A wrist or neck joint has a gearhead on one side of an 8 mm plate and a flat motor, 43 mm across and 19 mm long, on the other; from the gearhead's output face the motor starts at 36 mm and the magnet on its shaft ends at 60.5 mm. The motor needs a back that holds a 25.4 mm encoder board, with two M2 screws on a 20 mm circle, 2 mm over that magnet, lets out the motor's lead and a 3 mm encoder lead with its plug on, and gives the gearhead's four M3 screws, which come through the plate on a 52 mm circle, something to hold in. In half of the twelve needed a year it also carries the inner ring of a 30 × 42 × 7 mm bearing from 64 mm on, loaded with 100 N, in a cheek that turns past at 64 mm.

The cup is turned from 6061-T6, since motor, board and bearing share one axis and 100 N is a light load.

Its 43.04 mm bore centres on the motor's flange, inside a 47 mm body with a 2 mm wall. The gearhead's screws, on 52 mm, pass outside that body. The mouth therefore has a milled square flange, 47.6 mm wide and 6 mm thick, with the threads in its corners. One set of screws holds gearhead, plate and cup.

The floor ends at 62.5 mm, 1.5 mm short of the cheek. A hollow stub stands on it: a 33 mm shoulder for the bearing to rest against, then 29.97 mm to bond its ring on. The board lies inside the stub, over a 14 mm window to the magnet.

An open groove, 4.4 mm wide, runs out through the stub and across the floor, so the encoder's lead is laid in with its plug on. A notch at the mouth passes the motor's lead.

The model, in build123d:

```python
"""Motor cup."""

import math
from typing import NamedTuple
from build123d import *

Z = Vector(0, 0, 1)
HERE = Location()
CUT = Mode.SUBTRACT
LEAD = 0.5  # lead-in chamfer of bores, spigots and seats
SLIP = 0.04  # play of a pilot, added to the bore
GAP = 1.5  # between the cup's floor and the cheek beside it


def outline(plane, *corners):
    """A face on the plane with corners (u, v) or (u, v, radius)."""
    if sum(a[0] * b[1] - a[1] * b[0] for a, b in zip(corners, corners[1:] + corners[:1])) < 0:
        corners = corners[::-1]
    spots, turns = [Vector(*c[:2]) for c in corners], []
    for k, (at, corner) in enumerate(zip(spots, corners)):
        back, on = (spots[k - 1] - at).normalized(), (spots[(k + 1) % len(spots)] - at).normalized()
        radius, half = (*corner, 0)[2], math.acos(max(-1, min(1, back.dot(on)))) / 2
        leg = radius / math.tan(half)
        turns.append((at + back * leg, radius and at + (back + on).normalized() * radius * (1 / math.sin(half) - 1), at + on * leg))
    edges = []
    for k, (start, middle, end) in enumerate(turns):
        after = turns[(k + 1) % len(turns)][0]
        if (after - end).dot(spots[(k + 1) % len(spots)] - spots[k]) < -1e-4:
            raise ValueError(f"the radii at {corners[k]} and the next corner overlap")
        if middle:
            edges.append(Edge.make_three_point_arc(start, middle, end))
        if (after - end).length > 1e-6:
            edges.append(Edge.make_line(end, after))
    return plane * Face(Wire(edges))


def box(plane, u0, u1, v0, v1, radius=0):
    return outline(plane, (u0, v0, radius), (u1, v0, radius), (u1, v1, radius), (u0, v1, radius))


def plan(z):
    """Seen from above: u is x, v is y; it extrudes along +z."""
    return Plane.XY.offset(z)


def facing(way, at=(0, 0, 0), across=None):
    """A place whose z axis points along way."""
    return Location(Plane(origin=at, z_dir=way, x_dir=across))


def polar(radius, angle):
    return radius * math.cos(math.radians(angle)), radius * math.sin(math.radians(angle))


def chamfered(*steps):
    """The (radius, z) corners of a turned section given as (diameter, z) or (diameter, z, chamfer)."""
    spots, out = [Vector(s[0] / 2, s[1]) for s in steps], []
    for k, (at, step) in enumerate(zip(spots, steps)):
        ends = [at + (spots[j % len(spots)] - at).normalized() * step[2] for j in (k - 1, k + 1)] if len(step) > 2 else [at]
        out += [(end.X, end.Y) for end in ends]
    return out


def turn(*steps, at=HERE, mode=Mode.ADD):
    """Revolves a turned section about the z axis of at."""
    revolve(at * outline(Plane.XZ, *chamfered(*steps)), Axis.Z.located(at), mode=mode)


TRIPOD = 6.35  # 1/4-20 UNC
PITCH = {2: 0.4, 2.5: 0.45, 3: 0.5, 4: 0.7, 5: 0.8, 6: 1, TRIPOD: 1.27}
CAP = "ISO4762"
SELF = "TAPPING"


class Screws(NamedTuple):
    """A pattern of screws. A seat lies under a head, its z axis pointing out; grip is what the screw clamps, sink the counterbore over the seat."""

    d: float
    length: float
    grip: float
    seats: list
    sink: float = 0
    kind: str = CAP

    def on(self, *places):
        return self._replace(seats=[place * seat for place in places for seat in self.seats])

    def threads(self, depth):
        """The same pattern as the tapped holes of a bought unit."""
        return [{"male": False, "d": self.d, "pitch": PITCH[self.d], "from": (s * Pos(0, 0, -self.grip)).position, "to": (s * Pos(0, 0, -self.grip - depth)).position} for s in self.seats]


def seats(way, *points):
    return [facing(way, point) for point in points]


def circle(pcd, angles, z, way=Z):
    return seats(way, *((*polar(pcd / 2, a), z) for a in angles))


def every(count, start=0):
    return [start + k * 360 / count for k in range(count)]


def sink_holes(places, *steps, thread=None, reamed=False):
    """Drilled holes, given as (diameter, z) steps along each place's z axis; thread is the size that they are tapped to."""
    tool = Solid.revolve(outline(Plane.XZ, (0, steps[0][1]), *((d / 2, z) for d, z in steps), (0, steps[-1][1])), 360, Axis.Z)
    with Locations(*places):
        add(tool, mode=CUT)


def tap(*patterns, through=0, pointed=False):
    """Tapped holes: blind, with the tap drill's run-out under the thread, or through a wall of that thickness. The drill's point is drawn where it comes near another hole."""
    for s in patterns:
        if s.kind == SELF:
            sink_holes(s.seats, (0.8 * s.d, 0), (0.8 * s.d, -s.length - 1.5))
            continue
        pitch = PITCH[s.d]
        end = -s.grip - through if through else -s.length - 1.6 * pitch
        core, foot = s.d - pitch, end - 2 * pitch
        run_out = () if through else ((core, end), (core, foot), *[(0.1, foot - 0.3 * core)] * pointed)
        sink_holes(s.seats, (s.d, -s.grip / 2), (s.d, end), *run_out, thread=s.d)


SUPPORT = (30, 35.8, 42, 7)  # thin-section bearing: bore, inner ring, outside, width; it is bonded on its trunnion, and the cheek slides over it
TRUNNION_D = SUPPORT[0] - 0.03
TRUNNION_H = SUPPORT[3]
TRUNNION_ROOT = 33
ENCODER_D, ENCODER_T, ENCODER_HOLES, ENCODER_WINDOW = 25.4, 1.6, 20, 14  # rotor encoder board
WIRE_WAY = (4.4, 3.4)  # width and depth of the open grooves in which an encoder's lead is laid with its plug on
ENCODER_RING, RING_SEAT = (21, 27, 5), 1.4  # bore, outside and height of an output encoder's ring, and the recess in the trunnion that centres it


def encoder_screws(z):
    return Screws(2, 5, ENCODER_T, circle(ENCODER_HOLES, (90, 270), z + ENCODER_T))


def trunnion_section(z, seated=False):
    """From the face at z round the hollow trunnion that holds the encoder board; seated: it carries an output encoder's ring."""
    end, bore, seat = z + GAP + TRUNNION_H, ENCODER_D + 0.6, ENCODER_RING[1] + SLIP
    mouth = ((seat, end, 0.3), (seat, end - RING_SEAT), (bore, end - RING_SEAT)) if seated else ((bore, end),)
    return (TRUNNION_ROOT, z), (TRUNNION_ROOT, z + GAP), (TRUNNION_D, z + GAP), (TRUNNION_D, end, LEAD), *mouth, (bore, z), (ENCODER_WINDOW, z)


def wire_way(z, reach):
    """The groove in the face at z, and the gap in the trunnion on it."""
    wide, deep = WIRE_WAY
    extrude(box(plan(z - deep), -reach, 0, -wide / 2, wide / 2), deep + GAP + TRUNNION_H, mode=CUT)


GEARHEAD_L = 28
MOUNT_T, MOUNT_W = 8, 47
MOTOR_D = 43
MOTOR_Z = GEARHEAD_L + MOUNT_T
CUP_END = 2 * GEARHEAD_L + MOUNT_T - GAP
GEARHEAD_SCREWS = Screws(3, 16, MOUNT_T + 3, circle(52, every(4, 45), GEARHEAD_L - 3, -Z))

with BuildPart() as cup:
    turn(*trunnion_section(CUP_END), (ENCODER_WINDOW, MOTOR_Z), (MOUNT_W, MOTOR_Z), (MOUNT_W, CUP_END, 1))
    extrude(box(plan(MOTOR_Z), -MOUNT_W / 2 - 0.3, MOUNT_W / 2 + 0.3, -MOUNT_W / 2 - 0.3, MOUNT_W / 2 + 0.3, 5), 6)
    turn((0, MOTOR_Z), (MOTOR_D + SLIP + 0.6, MOTOR_Z), (MOTOR_D + SLIP, MOTOR_Z + 0.3), (MOTOR_D + SLIP, CUP_END - 5), (0, CUP_END - 5), mode=CUT)  # centred on the motor's flange
    tap(GEARHEAD_SCREWS, through=6)
    tap(encoder_screws(CUP_END), through=5)
    wire_way(CUP_END, MOUNT_W)
    extrude(box(plan(MOTOR_Z), -MOUNT_W, 0, -2.7, 2.7), 5.4, mode=CUT)  # open at the mouth, for the motor's lead

result = cup.part
```
